600 a year of this lever are needed. It presses a housing into its nest, driven by an air cylinder behind it.

Take the pivot pin as datum, with the arm level. The pivot is carried by a link 8 thick and 10 wide, which hangs down from the pin. The cylinder's rod end, also 8 thick, takes a second pin 18 behind. Both pins are 5 mm, with 20.2 mm between head and clip. The rod pushes up with at most 295 N.

The pressure pad is 20 across with an M4 stud 6 long, and must press downward 50 ahead of the pivot.

To open, the rod pin sinks 22 mm and the arm swings up by 75 degrees. The cylinder's head then lies 8 mm below the rod pin, and the arm's tail must not touch it.

The pad gets 295 x 18/50 = 106 N, so the arm bends most at the pivot, with 5.3 N·m. There it is only two cheeks, since link and rod end both stand in a slot 8.4 wide. With an outside width of 20, set by the pins, and a height of 16, the section less the pin hole sees about 11 MPa. Aluminium 6061-T6 is ample and keeps the swinging weight low.

The arm is milled: outline and pin holes from the sides, then slot and M4 thread from below. The slot starts 9 ahead of the pivot, to clear the link's end. Pin holes are 5.03.

The tail tapers to 11 high with rounded corners. When open it clears the cylinder's head by 1.6 mm, where a square tail of full height would leave only 0.2.

CAD program (CadQuery, mm):

```python
"""Clamp arm. About the link's pin; link and piston rod stand in its forked tail."""

import cadquery as cq

PITCH = {3: 0.5, 4: 0.7, 5: 0.8, 6: 1, 8: 1.25}
CORE = {3: 2.5, 4: 3.3, 5: 4.2, 6: 5, 8: 6.8}
LEAD_IN = 0.4
CLAMP_PIVOT = -14
CLAMP_ROD = 4
CLAMP_PIN_D = 5
CLAMP_TONGUE = 8
CLAMP_LEVER = CLAMP_ROD - CLAMP_PIVOT
LINK_W = 10
FORK_W = CLAMP_TONGUE + 0.4
ARM_W = 20
ARM_H = 16
ARM_REACH = 60
ARM_TAIL = (24, 11)
PAD_AT = -50


def tapped(point, size, depth):
    """A hole up from point, finished to size, in a drilled hole that runs on and ends in the drill's point."""
    core, end = CORE[size], depth + 3 * PITCH[size]
    return (
        cq.Workplane("XZ", origin=point)
        .polyline([(0, 0), (size / 2, 0), (size / 2, depth), (core / 2, depth), (core / 2, end), (0, end + 0.3 * core)])
        .close()
        .revolve(360, (0, 0), (0, 1))
    )


(tail, tail_h), taper = ARM_TAIL, CLAMP_LEVER - ARM_H / 2

arm = (
    cq.Workplane("YZ")
    .polyline([
        (-ARM_REACH, -ARM_H / 2),
        (taper, -ARM_H / 2),
        (tail, -tail_h / 2),
        (tail, tail_h / 2),
        (taper, ARM_H / 2),
        (-ARM_REACH, ARM_H / 2),
    ])
    .close()
    .extrude(ARM_W / 2, both=True)
    .edges("|X and >Y").fillet(4.5)
    .edges("|X and <Y and >Z").fillet(4)
)

fork = (
    cq.Workplane("XY", origin=(0, 1 - LINK_W, 0))
    .box(FORK_W, tail + 5 - (1 - LINK_W), ARM_H, centered=(True, False, True))
    .edges("|Z and <Y").fillet(3.5)
)

pin_d = CLAMP_PIN_D + 0.03
result = (
    arm.cut(fork)
    .copyWorkplane(cq.Workplane("YZ", origin=(ARM_W / 2, 0, 0)))
    .pushPoints([(0, 0), (CLAMP_LEVER, 0)])
    .cskHole(pin_d, pin_d + 2 * LEAD_IN, 90, depth=ARM_W)
    .cut(tapped((0, PAD_AT, -ARM_H / 2), 4, 8))
)
```
